A right-hand propeller for a ducted thruster on an underwater vehicle: it should push about 30 N, equally well in both directions, from 0.35 N m at 1,500 rpm, with 0.7 N m at peak. Along the shaft, count from the motor's mounting face. The motor's fixed nose ends at 6, where the duct begins; the duct's bore is 107 as far as 30. The shaft is 6 mm, with a 2 mm cross pin, 14 long, at 10. A washer and nut are clamped on the shaft's own shoulder at 33.2 and must not squeeze the propeller. It works in fresh and salt water with silt, and 80 are needed a year.

Equal push both ways rules out cambered blades with one sharp edge. These four have flat sections rounded at both ends, an even pitch of 100 over most of the blade and tips skewed by 19 degrees. Twisted blades on a hub print well in PA12 without a tool; tumbling smooths them.

The tips reach about 51.6 from the axis, which leaves some 2 mm to the duct. Blades thin from 3.8 at the root to 1.7 at the tip. Each takes 7.5 N, roughly 28 mm out from the hub, or about 210 / 30 = 7 MPa at the root.

The hub tapers from 20 to 11 and runs from 7 to 33, so it keeps 1 mm from the nose and 0.2 from the washer. A slot across its rear face, 2.2 wide, drops over the pin. At peak torque each end of the pin presses with 69 N on 7.8 mm², about 9 MPa, which nylon bears. The bore is 6.2.

CAD program (CadQuery, mm):

```python
"""Right propeller."""

import math
import cadquery as cq

HUB_Z, HUB_L, HUB_D, PIN_Z, PIN_L = 7, 26, (20, 11), 10, 14
BLADES = 4
BLADE = ((4, 12, 3.8, 0), (12, 14, 3.6, 0), (21, 20, 3.2, 2), (31, 28, 2.7, 6), (40, 33, 2.3, 10), (47, 27, 1.9, 15), (51.2, 13, 1.7, 19))  # radius, chord, thickness, skew
BLADE_PITCH = 100
BLADE_Z = 20
hand = 1
size = 1

sections = []
for radius, chord, thickness, skew in BLADE:
    angle = math.degrees(math.atan2(BLADE_PITCH, 2 * math.pi * radius))
    end = (chord * size - thickness) / 2
    spine = cq.Wire.makePolygon([cq.Vector(-end, 0, 0), cq.Vector(0, 0, 0), cq.Vector(end, 0, 0)])
    slot = cq.Face.makeFromWires(spine.offset2D(thickness / 2)[0]).clean()
    place = (
        cq.Location((0, 0, 0), (0, 0, 1), hand * skew)
        * cq.Location(cq.Plane.named("YZ", (radius * size, 0, BLADE_Z)))
        * cq.Location((0, 0, 0), (0, 0, 1), hand * min(angle, 68))
    )
    sections.append(slot.moved(place).outerWire())
blade = cq.Workplane(obj=cq.Solid.makeLoft(sections))

screw = cq.Workplane(
    obj=cq.Solid.makeCone(HUB_D[0] / 2, HUB_D[1] / 2, HUB_L, pnt=cq.Vector(0, 0, HUB_Z))
)
for i in range(BLADES):
    screw = screw.union(blade.rotate((0, 0, 0), (0, 0, 1), i * 360 / BLADES))
screw = screw.cut(cq.Workplane("XY").circle(6.2 / 2).extrude(HUB_Z + HUB_L + 1))
screw = screw.cut(cq.Workplane("XY").box(PIN_L + 1, 2.2, 2 * (PIN_Z + 1)))  # takes the drive pin

result = screw
```
